- Floor for four flight batteries on top of a multirotor.
- Datum: centre, x forward. Each battery is 190 mm long, 62 wide and 75 high, 1.57 kg. They lie lengthwise, side by side at 62 mm pitch.
- They rest on two rubber pads, 18 × 244 mm, at x = ±62.
- Straps 22 mm wide: one round the ends of each battery, and two across all four at x = −36 and 74.
- Six M3 posts below at (0, ±115) and (±95, ±62). Four M3 cage posts above at (±101, ±130).
- M3 stop posts ahead of the batteries and behind, at x = ±98.5 as needed; batteries load from the tail.
- Load: 170 N at full thrust.
- Mass matters. 60 a year.

A flat floor with many openings suits the laser. It is 7075 sheet, 1.5 mm thick and 214 × 272 mm, which leaves 4.3 mm of metal outside the cage-post holes.

The straps pass through 26 × 3.5 mm slots close against the batteries: eight at their ends and four beside the outer pair. Four stop holes lie at x = 98.5, y = ±50 and ±74, one ahead of each battery and between the slots. None are needed at the tail, where the batteries slide in.

Windows take out about 40% of the area. The three large ones end at x = ±50 and the small ones begin at ±73, so each pad lies on an unbroken strip 23 mm wide.

Hands and straps rub on these edges. The outline, windows and strap slots are therefore chamfered 0.3 mm on a router from both faces, and the tray is anodised.

The model, in CadQuery:

```python
"""Battery tray. Its edges are drawn square, without their 0.3 mm chamfers."""

import cadquery as cq

DECK_T = 1.5
TRAY = (214, 272)
CAGE_POST = (101, 130)
STANDOFF_D = 7
TRAY_POSTS = [(0, 115), (0, -115), (95, 62), (95, -62), (-95, 62), (-95, -62)]
PACK = (190, 62, 75)
PACK_PITCH = 62
PACK_Y = [(1.5 - k) * PACK_PITCH for k in range(4)]
PACK_STOP_Y = (74, 50)
STRAP_X = (-36, 74)
STRAP_W = 22
STRAP_SLOT = 3.5
PACKS_W = 3 * PACK_PITCH + PACK[1]
CLEAR = {2.5: 2.9, 3: 3.4, 4: 4.5, 5: 5.5}
BOTH = (1, -1)


def corners_of(x, y):
    return [(x, y), (-x, y), (-x, -y), (x, -y)]


def rounded_blocks(spots, x, y, r):
    return cq.Workplane("XY").pushPoints(spots).rect(x, y).extrude(DECK_T).edges("|Z").fillet(r)


PACK_STOPS = [((PACK[0] + STANDOFF_D) / 2, s * y) for y in PACK_STOP_Y for s in BOTH]

result = (
    rounded_blocks([(0, 0)], *TRAY, 6)
    .pushPoints(corners_of(*CAGE_POST) + TRAY_POSTS + PACK_STOPS)
    .circle(CLEAR[3] / 2)
    .cutThruAll()
    .pushPoints([(x, s * (PACKS_W + STRAP_SLOT) / 2) for x in STRAP_X for s in BOTH])
    .slot2D(STRAP_W + 4, STRAP_SLOT)
    .cutThruAll()
    .pushPoints([(s * (PACK[0] + STRAP_SLOT) / 2, y) for y in PACK_Y for s in BOTH])
    .slot2D(STRAP_W + 4, STRAP_SLOT, 90)
    .cutThruAll()
    .cut(rounded_blocks([(0, -70), (0, 0), (0, 70)], 100, 58, 8))  # windows
    .cut(rounded_blocks([(s * 80, y) for y in PACK_Y for s in BOTH], 14, 40, 6))
    .pushPoints(corners_of(28, 111))
    .slot2D(38, 12)
    .cutThruAll()
)
```
